The back wall of a wooden bottle box carries the lid's two hinges. The core is 217 mm square outside, 191 mm inside and 186 mm high, with a 1.5 mm show face outside. The hinge pins lie level with the upper edge, 1.5 mm outside the core. Each leaf is 60 mm long, 3.4 mm thick and reaches 12 mm in from the pin, where its corners are rounded to 1 mm; centres are 52 mm either side of the middle. Three 3 x 20 mm screws a leaf sit 7.4 mm from the pin, 23 mm apart. The side walls, 13 mm thick, are mitred for their outer 4.5 mm and then square. A floor tongue (4.3 mm thick, top 9 mm above the lower edge) enters 4.9 mm; a 5 mm partition enters 2.9 mm at mid-length, from 17 to 121 mm up. The open lid may be pushed with 50 N, 220 mm from the pins. Yearly number: 200.

The hinge screws govern. The leaf pries on the core's outer edge, 5.9 mm from the screws, so each of the six is pulled with 50 x 220 / (6 x 5.9) = 310 N. Solid mahogany, 13 mm thick, gives them 16.7 mm of thread; about 1100 N should draw one, which is to be tested. Pilots of 2.25 mm keep the edge from splitting.

Each leaf is let in by its full 3.4 mm, with 0.25 mm of room round it. A strip of wood 2.25 mm thick remains inside and hides the leaf. The recess corners have a 1.5 mm radius from the cutter.

The ends are mitred for 4.5 mm, then stepped back to 13.1 mm, so the side walls seat squarely and cannot slide in the clamps. Groove and partition housing are routed in the inner face, 5 and 3 mm deep, both under half the thickness.

The model, in CadQuery:

```python
"""Body back: x along the grain, y up from the upper edge (the lower edge is at y = -186), z inward from the core's outer face."""

import cadquery as cq

WIDTH = 220
BODY_H = 186
VENEER = 1.5
WALL, MITRE = 13, 4.5  # core boards and their rebated mitres
BOTTOM_T, TONGUE, GROOVE = 9, 4.5, 5
DIVIDER_T, DIVIDER_H, HOUSING, SHOULDER = 5, 120, 3, 8
FIT = 0.1  # glue line
LET_IN = 0.25  # room round brassware in its recess
CORE = WIDTH - 2 * VENEER
REBATE = WALL + FIT
HOUSING_Y, HOUSING_L = BOTTOM_T + DIVIDER_H / 2 - BODY_H, DIVIDER_H - SHOULDER + 1
STOP_HINGE_L = 60  # length along the pin
STOP_HINGE_W = 12  # leaf width from the pin's axis
STOP_HINGE_T = 3.4  # leaf thickness
STOP_HINGE_HX = 7.4  # screw holes from the pin's axis
STOP_HINGE_HY = [-23, 0, 23]  # screw holes along the pin, from the middle
HINGE_Y = 52
HINGE_PILOT = 2.25
HINGE_PILOT_DEPTH = 20.7


def board(height, shoulder):
    """A wall with a mitred lip at each end and a square shoulder behind it."""
    end = CORE / 2
    half = [(end, 0), (end - MITRE, MITRE), (end - shoulder, MITRE), (end - shoulder, WALL)]
    outline = half + [(-x, z) for x, z in reversed(half)]
    return cq.Workplane("XZ").polyline(outline).close().extrude(height)


def body_wall(shoulder):
    inside = cq.Workplane("XY", origin=(0, 0, WALL))
    return (
        board(BODY_H, shoulder)
        # groove for the bottom
        .copyWorkplane(inside)
        .center(0, BOTTOM_T - BODY_H - TONGUE / 2)
        .rect(CORE, TONGUE)
        .cutBlind(-GROOVE)
        # housing for a divider
        .copyWorkplane(inside)
        .center(0, HOUSING_Y)
        .slot2D(HOUSING_L, DIVIDER_T + 2 * FIT, 90)
        .cutBlind(-HOUSING)
    )


def hinge_pilots():
    return [(middle + along, STOP_HINGE_HX - VENEER) for middle in (-HINGE_Y, HINGE_Y) for along in STOP_HINGE_HY]


# The rim of the wall, with its normal out of the wood.
rim = cq.Plane(origin=(0, 0, 0), xDir=(-1, 0, 0), normal=(0, 1, 0))

recesses = (
    cq.Workplane(rim)
    .pushPoints([(-HINGE_Y, 0), (HINGE_Y, 0)])
    .rect(STOP_HINGE_L + 2 * LET_IN, 2 * (STOP_HINGE_W - VENEER + LET_IN))
    .extrude(-STOP_HINGE_T)
    .edges("|Y")
    .fillet(1.5)
)

result = (
    body_wall(REBATE)
    .cut(recesses)
    .copyWorkplane(cq.Workplane(rim))
    .pushPoints(hinge_pilots())
    .hole(HINGE_PILOT, HINGE_PILOT_DEPTH)
)
```
